One half of a toy robot's right arm, the side away from the body. The arm has a fixed bent elbow and a fist that holds a toy gun. 100,000 a year. Places are from the shoulder axis; the inner half meets this one at the arm's middle plane.

- The gun's tang, 14 mm wide and 8 mm thick across the middle plane, enters the top of the fist and slopes down and back, 30 degrees from plumb. It has a 5.8 mm cross hole 57.5 mm ahead and 68.6 mm below, 6.4 mm from the tang's front edge and 6 mm from its end. The inner half has a 5.6 mm socket in line, starting 4.15 mm past the middle plane.
- 8.2 mm posts on the inner half reach the middle plane 16 mm above the axis, and 31 mm ahead and 67 mm below. Each has a recess in its end, 5.4 mm across and 1 mm deep, for a boss on this half.
- Two round caps, 28 mm across with 10 mm spigots, close the outside at the axis and 3 mm ahead, 59.5 mm below. Their seats are 15.6 mm out.
- Two 1 mm leads run inside from shoulder to tang.
- A child may pull the gun with 70 N along its barrel, 28 mm above the cross hole.

The pull on the gun sets the inside of this part. A peg 5.6 mm across is moulded in the fist, crosses the tang's hole and ends 1.85 mm deep in the inner half's socket, so both halves hold it. The pull acts 28 mm above the peg and tips the gun over the front edge of the fist's notch, 10.5 mm above the peg, so the peg carries 70 × 17.5 / 10.5 = 117 N. With its 2.6 mm core its section is 19 mm², which gives 6 MPa in shear even if one side takes it all. If the socket took no share, 117 N at the middle plane, 4.15 mm from the peg's root, would bend it at about 30 MPa; ABS yields near 40 MPa. The notch's edge takes 187 N, or 16 MPa on 8 mm by 1.5 mm of skin. Ribs 1.9 mm thick back it, and stand 0.15 mm off both edges of the tang.

The rest is a hollow ABS shell with a 1.5 mm wall, moulded with the middle plane as its parting. The hollow leaves the leads a free way from shoulder to fist, and a notch in the fist's top lets the tang in. Two bosses meet the inner half's posts and take 2.6 mm screws driven from the body's side, so no screw shows outside. Flat pads with 10.1 mm holes take the caps. Cuffs and fingers are raised on the skin.

The part in CadQuery (millimetres):

```python
"""Right arm outer.

The shoulder axis runs along x at y = 0, z = 211, and the arm's middle plane is x = 0. Ahead is -y, up is +z.
The half is built on +x, as for a left arm, and mirrored to -x at the end.
"""

import math
import cadquery as cq

WALL = 1.6
DRAFT = 1.0
RIB_DRAFT = 0.6
LIMB_WALL = 1.5  # the arm's shell
PILOT_D = 2.05
PILOT_DEPTH = 20
BOSS_D, SPIGOT = 5.2, 1.0
THROUGH = 45  # ribs and posts are drawn this far from the seam, and end at the skin
SHOULDER_Z = 211
SHOULDER = [(188, -13, 14, 9, 3), (190, -17.5, 18.5, 12.3, 3.2), (195, -20.5, 21, 14.2, 3.5), (205, -21.3, 21.5, 14.6, 3.6), (218, -20.5, 20.5, 14.6, 3.6), (227, -16.5, 16.5, 13.6, 3.4), (233, -10.5, 10.5, 10.3, 3), (235.5, -4.5, 4.5, 4.5, 2.6)]
PAULDRON_Z, PAULDRON_R, PAULDRON = 205, 17, 0.7
UPPER_ARM = [(156, -13, 14, 11.5, 2.6), (170, -14, 17, 12.3, 2.6), (184, -14, 17.5, 12.5, 2.6), (196, -14, 17.5, 12.5, 2.6)]
ELBOW, FOREARM_DIP = (0, 153), 16
FOREARM = [(-18, -4.5, 4.5, 4.5, 2.4), (-16, -9.5, 9.5, 8.5, 2.5), (-10, -15.5, 15.5, 13, 2.7), (0, -18.5, 19, 15, 2.9), (12, -18, 18.5, 15.2, 2.9), (24, -16, 16.5, 14.6, 2.7), (34, -14, 14, 13.4, 2.6), (48, -12, 12, 12, 2.5)]
CUFFS, CUFF_W, CUFF_H = (24, 29, 34), 2.2, 0.7
BALL, BALL_R = (-19, 173), 10
CROOK, CROOK_R = (-15.5, 166), 7  # cores out the crook under the ball
BUMPS = [(-2, 185.5, 7, 17), (-2, 173, 7, 17)]
FIST_AT, FIST_DIP = (-54, 135.5), 40
FIST = [(-19, -6, 6, 5, 2.5), (-17.5, -12, 11.5, 10.5, 2.5), (-13, -17, 15.5, 15, 2.6), (-5, -19, 17, 17, 2.6), (5, -19, 17, 17, 2.6), (13, -17, 15.5, 15, 2.6), (17.5, -12, 11.5, 10.5, 2.5), (19, -6, 6, 5, 2.5)]
FINGERS, FINGER_W, FINGER_H, FINGER_END = (-12, -4, 4, 12), 7.8, 1.5, 5
CAP_D = 28
CAP_SPIGOT = 10
PAD_X = 15.6
CAPS, ARM_SCREWS = [(0, SHOULDER_Z), (-3, 151.5)], [(0, 227), (-31, 144)]
GUN_AT, GUN_DIP = (-93.5, 154), 30
TANG_U, TANG_END, TANG_T, TANG_PEG, TANG_PEG_D, TANG_RIB = (-33, -19), 34, 4, (-25.4, 28), 5.6, 1.9


def lean(height, angle=DRAFT):
    return abs(height) * math.tan(math.radians(angle))


def polar(r, angle, about=(0, 0)):
    return about[0] + r * math.cos(math.radians(angle)), about[1] + r * math.sin(math.radians(angle))


def frame(plane, at=(0, 0), angle=0):
    """The same plane with its origin at `at` and its x turned by angle."""
    return cq.Plane(plane.toWorldCoords(at), plane.xDir * math.cos(math.radians(angle)) + plane.yDir * math.sin(math.radians(angle)), plane.zDir)


YZ = cq.Plane.named("YZ")
UPRIGHT_YZ = frame(YZ, angle=90)


def running(steps):
    """The distance covered before each step, and after the last."""
    out = [0]
    for step in steps:
        out.append(out[-1] + step)
    return out


def first_past(values, s):
    """The index of the first of the rising values that is greater than s."""
    return sum(value <= s for value in values)


def smooth(rows, count=240):
    """Close rows on curves that pass through the given ones and never overshoot them."""
    steps = [math.hypot(b[0] - a[0], max(abs(v - u) for u, v in zip(a[1:4], b[1:4]))) for a, b in zip(rows, rows[1:])]
    rates = [[(v - u) / h for u, v in zip(a, b)] for a, b, h in zip(rows, rows[1:], steps)]
    slopes = [rates[0], *([2 * p * q / (p + q) if p * q > 0 else 0 for p, q in zip(a, b)] for a, b in zip(rates, rates[1:])), rates[-1]]
    starts, out = running(steps), []
    for i in range(count + 1):
        s = starts[-1] * i / count
        k = min(first_past(starts, s) - 1, len(steps) - 1)
        t, h = (s - starts[k]) / steps[k], steps[k]
        out.append([(1 + 2 * t) * (1 - t) ** 2 * a + t * (1 - t) ** 2 * h * p + t * t * (3 - 2 * t) * b + t * t * (t - 1) * h * q for a, b, p, q in zip(rows[k], rows[k + 1], slopes[k], slopes[k + 1])])
    return out


def row_at(rows, s):
    k = min(max(first_past((r[0] for r in rows), s), 1), len(rows) - 1)
    t = min(max((s - rows[k - 1][0]) / (rows[k][0] - rows[k - 1][0]), 0), 1)
    return [s, *(a + t * (b - a) for a, b in zip(rows[k - 1][1:], rows[k][1:]))]


def inset(rows, wall, ends):
    """The rows moved in by wall, square to the skin. ends: how far the first and the last move along."""
    first, last, way = rows[0][0] + ends[0], rows[-1][0] - ends[1], math.copysign(1, wall)
    ball, out = [polar(abs(wall), a) for a in range(0, 181, 10)], []
    for r in rows:
        s = first + (r[0] - rows[0][0]) * (last - first) / (rows[-1][0] - rows[0][0])
        near = [(row_at(rows, s + along), across) for along, across in ball]
        out.append([s, *(sign * way * min(way * sign * q[i] - across for q, across in near) for i, sign in ((1, -1), (2, 1), (3, 1))), row_at(rows, s)[4]])
    return out


def arch(row, slope, shear, spans=16):
    """One section of a half body: from edge to edge on the parting plane, leaning in by the draft."""
    s, lo, hi, high, power = row
    mid, half_width = (lo + hi) / 2, (hi - lo) / 2
    tilt, fine = min(slope * high, 0.5 * half_width), []
    for k in range(401):
        t = k * math.pi / 400
        rise = math.sin(t) ** (2 / power) if 0 < k < 400 else 0
        fine.append((s + shear * high * rise, mid + (half_width - tilt * rise) * math.copysign(abs(math.cos(t)) ** (2 / power), math.cos(t)), high * rise))
    run = running(math.dist(a, b) for a, b in zip(fine, fine[1:]))
    measured = [[d, *p] for d, p in zip(run, fine)]
    points = [cq.Vector(*row_at(measured, run[-1] * k / spans)[1:]) for k in range(spans + 1)]
    ways = [cq.Vector(shear * way * high, -tilt, way * high).normalized() * (run[-1] / spans) for way in (1, -1)]
    skin = cq.Edge.makeSpline(points, tangents=ways, parameters=list(range(spans + 1)), scale=False)
    return cq.Wire.assembleEdges([skin, cq.Edge.makeLine(points[-1], points[0])])


def half(rows, at, wall=0.0, open_ends=(False, False), sections=22):
    """Half of a flowing body through rows (along, from, to, height, fullness), on one side of the plane `at`. With wall: the room inside it."""
    fine = smooth(rows)
    if wall:
        fine = inset(fine, wall, [-abs(wall) * 0.6 if o else wall for o in open_ends])
    run = running(math.hypot(b[0] - a[0], max(abs(v - u) for u, v in zip(a[1:4], b[1:4]))) for a, b in zip(fine, fine[1:]))
    measured = [[d, *r] for d, r in zip(run, fine)]
    rows = [row_at(measured, run[-1] * k / (sections - 1))[1:] for k in range(sections)]
    wires = []
    for k, row in enumerate(rows):
        a, b = rows[max(k - 1, 0)], rows[min(k + 1, sections - 1)]
        steep = min(math.hypot(1, max(abs(b[1] - a[1]), abs(b[2] - a[2])) / (b[0] - a[0])), 3)
        wires.append(arch(row, lean(steep, 1.5), lean(1) * (1 - 2 * k / (sections - 1))).moved(cq.Location(at)))
    return cq.Solid.makeLoft(wires)


def block(plane, u0, u1, v0, v1, h0, h1, draft=DRAFT):
    """A prism from height h0 to h1 over the plane. Its section grows by the draft on the way."""
    grow = math.copysign(lean(h1 - h0, abs(draft)), draft)
    return (
        cq.Workplane(plane)
        .workplane(offset=h0)
        .center((u0 + u1) / 2, (v0 + v1) / 2)
        .rect(u1 - u0, v1 - v0)
        .workplane(offset=h1 - h0)
        .rect(u1 - u0 + 2 * grow, v1 - v0 + 2 * grow)
        .loft(ruled=True)
    )


def post(plane, at, d, h0, h1, draft=DRAFT):
    """A round post or core pin, d across at h0."""
    place = cq.Location(cq.Plane(plane.toWorldCoords((*at, h0)), plane.xDir, plane.zDir * math.copysign(1, h1 - h0)))
    if not draft:
        return cq.Solid.makeCylinder(d / 2, abs(h1 - h0)).moved(place)
    return cq.Solid.makeCone(d / 2, d / 2 + math.copysign(lean(h1 - h0, abs(draft)), draft), abs(h1 - h0)).moved(place)


def bump(plane, u, v, r, top, wall=0.0):
    """A round swelling whose top stands at that height."""
    at = cq.Plane(plane.toWorldCoords((u, v, top - r)), plane.xDir, plane.zDir)
    return cq.Solid.makeSphere(r - wall, cq.Vector(0, 0, 0), cq.Vector(0, 0, 1), 0, 90, 360).moved(cq.Location(at))


def depth_of(form, plane, at):
    """How far the skin stands from the parting plane at that place."""
    start = plane.toWorldCoords(at)
    inside = cq.Edge.makeLine(start, start + plane.zDir * THROUGH).intersect(form.val())
    return max(vertex.X for vertex in inside.Vertices())


def swelling(rows, middle, width, height):
    """Rows of a rounded band that stands round a body."""
    out = []
    for along, rise in ((-0.5, -0.3), (-0.38, 0.45), (-0.2, 0.87), (0, 1), (0.2, 0.87), (0.38, 0.45), (0.5, -0.3)):
        s, lo, hi, high, n = row_at(smooth(rows), middle + along * width)
        out.append((s, lo - rise * height, hi + rise * height, high + rise * height, n))
    return out


FOREARM_PLANE = frame(YZ, ELBOW, 180 + FOREARM_DIP)
GUN_PLANE = frame(YZ, GUN_AT, 180 + GUN_DIP)
FIST_PLANE = frame(YZ, FIST_AT, 90 + FIST_DIP)  # x runs across the fingers to the top of the fist, y to the knuckles


def half_ball(wall=0.0):
    """The ball over the crook, with three V grooves round its outside."""
    r, start = BALL_R - wall, 0
    profile = cq.Workplane(frame(YZ, BALL, 125)).moveTo(r, 0)
    if not wall:
        bottom = BALL_R + 0.3 - 0.8
        mouth = math.degrees(math.asin((math.sqrt(2 * r**2 - bottom**2) - bottom) / 2 / r))
        for angle in (65, 90, 115):
            profile = (
                profile.threePointArc(polar(r, (start + angle - mouth) / 2), polar(r, angle - mouth))
                .lineTo(*polar(bottom, angle))
                .lineTo(*polar(r, angle + mouth))
            )
            start = angle + mouth
    return profile.threePointArc(polar(r, (start + 180) / 2), (-r, 0)).close().revolve(180, (0, 0, 0), (1, 0, 0))


def arm_form(wall=0.0):
    form = (
        cq.Workplane(obj=half(SHOULDER, UPRIGHT_YZ, wall, sections=18))
        .union(half(UPPER_ARM, UPRIGHT_YZ, wall, (True, True), 6))
        .union(half(FOREARM, FOREARM_PLANE, wall, (False, True), 18))
        .union(half_ball(wall))
    )
    if wall:
        form = form.union(bump(YZ, *CROOK, CROOK_R, CROOK_R, wall))
    for swell in BUMPS:
        form = form.union(bump(YZ, *swell, wall))
    return form.union(half(FIST, FIST_PLANE, wall, sections=16))


def arm_outside(form):
    pauldron = (
        cq.Workplane(obj=half(SHOULDER, UPRIGHT_YZ, -PAULDRON, sections=18))
        .cut(block(YZ, -40, 40, 170, PAULDRON_Z, -1, 20, 2))
        .cut(post(YZ, (0, PAULDRON_Z + 2), 2 * PAULDRON_R, 6, 20, 10))
    )
    arm = form.union(pauldron)
    for cuff in CUFFS:
        arm = arm.union(half(swelling(FOREARM, cuff, CUFF_W, CUFF_H), FOREARM_PLANE, sections=7))
    for finger in FINGERS:
        band = cq.Workplane(obj=half(swelling(FIST, finger, FINGER_W, FINGER_H), FIST_PLANE, sections=7))
        arm = arm.union(band.intersect(block(FIST_PLANE, -30, 30, FINGER_END, 30, -1, 25, -3)))
    for at in CAPS:
        arm = arm.union(post(YZ, at, CAP_D, PAD_X, PAD_X - 5, 5))
    return arm


form = arm_form()
outside = arm_outside(form)

# a shell: the outside, less the room that its ribs and bosses leave free
room = arm_form(LIMB_WALL)
for at in ARM_SCREWS:
    room = room.cut(post(YZ, at, BOSS_D, -SPIGOT, THROUGH, RIB_DRAFT))
room = room.cut(post(GUN_PLANE, TANG_PEG, TANG_PEG_D + 2.6, TANG_T + 0.15, 25))
for u, way in zip(TANG_U, (-1, 1)):
    room = room.cut(block(GUN_PLANE, *sorted((u + way * 0.15, u + way * (0.15 + TANG_RIB))), 10, TANG_END, 0, 25, RIB_DRAFT))
shell = outside.cut(room)

# the bosses stand past the seam, and are cored for the screws
for at in ARM_SCREWS:
    floor = min(min(depth_of(form, YZ, polar(1.2, a, at)) for a in (0, 90, 180, 270)) - 1.6, PILOT_DEPTH - SPIGOT)
    shell = shell.union(post(YZ, at, BOSS_D, -SPIGOT, 0, RIB_DRAFT))
    shell = shell.cut(post(YZ, at, PILOT_D + 0.08, -SPIGOT - 0.2, floor, -RIB_DRAFT))

for at in CAPS:
    shell = shell.cut(post(YZ, at, CAP_SPIGOT + 0.1, PAD_X + 1, PAD_X - 4, 0))

# the gun's tang goes through the top of the fist, and is pinned there between two ribs
shell = shell.cut(block(GUN_PLANE, TANG_U[0] - 0.15, TANG_U[1] + 0.15, 5, 24, TANG_T + 0.15, -1))
floor = min(depth_of(outside, GUN_PLANE, polar(TANG_PEG_D / 2, a, TANG_PEG)) for a in (0, 90, 180, 270)) - WALL
shell = shell.union(post(GUN_PLANE, TANG_PEG, TANG_PEG_D, TANG_T + 1, -TANG_T - 2, -RIB_DRAFT))
shell = shell.cut(post(GUN_PLANE, TANG_PEG, TANG_PEG_D - 3, -TANG_T - 3, floor, -RIB_DRAFT))

result = shell.mirror("YZ")
```
